In a valve positioner, one end of a balance spring must be held so that two adjustments stay separate. Moving the holder along a lever changes the span, and moving the spring's end along its own line changes the zero. The lever is 1.5 mm thick, with a 3.2 mm slot; two M3 screws 13 mm apart drop through it from above and must find their threads in the holder. With the lever's underside and the slot's centreline as datum, the spring's line runs square to the slot, 8.5 mm up. The spring's M3 threaded anchor needs a face to pass through, beyond the lever's edge at 7.5 mm, with room for a thumb nut on each side, 12 mm across and 7 mm long. The pull is 1 N at most; 3,000 holders a year.

The holder needs one face under the lever and one square to the spring, so it is a bent angle. I cut it from 2 mm stainless 304, 20 mm wide, and bend it once to a 2 mm inner radius.

The foot lies flat under the lever and has two M3 threads, 13 mm apart. At 2 mm the sheet gives four turns of thread, enough to clamp against 1 N, and no loose nuts have to be held under the lever.

The upright's inner face stands 12.5 mm from the slot's centreline, 5 mm beyond the lever's edge. The inner thumb nut reaches over the lever from there and turns 1 mm above it. Its 3.2 mm hole is on the spring's line, 10.5 mm above the foot's underside, and lets the M3 anchor slide while the nuts on both sides set and lock it. The upright is 16 mm high, so almost 4 mm of metal remains above the hole.

CAD program (FreeCAD, mm):

```python
"""Span slider. Two screws clamp it under the lever's slot, which sets the span. The spring's anchor goes in or out of it between two thumb nuts, which sets the zero. z = 0 is the foot's underside, 2 mm below the lever's; y = 0 is the slot's centreline."""

import FreeCAD as App
import Part
from FreeCAD import Vector

DECK = 39
PIVOT_DECK = 58
PILOT_FOOT = -14
GALLERY_Z = 14
LINE_Z = DECK - PILOT_FOOT + GALLERY_Z  # level of the spring's line in the positioner
SHIM_T = 0.5
LINK_Z = PIVOT_DECK + SHIM_T
LINK_H = 14
ANGLE_T = 2
LINK_HOLE = 3.2
SLIDER_W = 20
SLIDER_HEEL = 4.5
SLIDER_FACE = -14.5
SLIDER_SCREWS = 13


def angle_section(heel, leg, height, t):
    """The section of a bent angle, from its flat's edge at y = heel to a flange whose outer face is at y = leg."""
    inner = leg - t * (1 if leg > heel else -1)
    return [(heel, 0), (leg, 0), (leg, height), (inner, height), (inner, t), (heel, t)]


def nearest_edge(shape, point):
    """The edge whose centre is nearest to the point."""
    return min(shape.Edges, key=lambda e: e.CenterOfMass.distanceToPoint(point))


LINE_UP = LINE_Z - LINK_Z
SLIDER_H = ANGLE_T + LINK_H

section = [
    Vector(-SLIDER_W / 2, y, z)
    for y, z in angle_section(SLIDER_HEEL, SLIDER_FACE, SLIDER_H, ANGLE_T)
]
slider = Part.Face(Part.makePolygon(section + section[:1])).extrude(Vector(SLIDER_W, 0, 0))
slider = slider.makeFillet(2 * ANGLE_T, [nearest_edge(slider, Vector(0, SLIDER_FACE, 0))])
slider = slider.makeFillet(ANGLE_T, [nearest_edge(slider, Vector(0, SLIDER_FACE + ANGLE_T, ANGLE_T))])

anchor_hole = Part.makeCylinder(
    LINK_HOLE / 2, 2 * ANGLE_T, Vector(0, SLIDER_FACE, ANGLE_T + LINE_UP), Vector(0, 1, 0)
)
screw_holes = [
    Part.makeCylinder(3 / 2, ANGLE_T, Vector(s * SLIDER_SCREWS / 2, 0, 0)) for s in (-1, 1)
]

result = slider.cut([anchor_hole] + screw_holes)
Part.show(result)
```
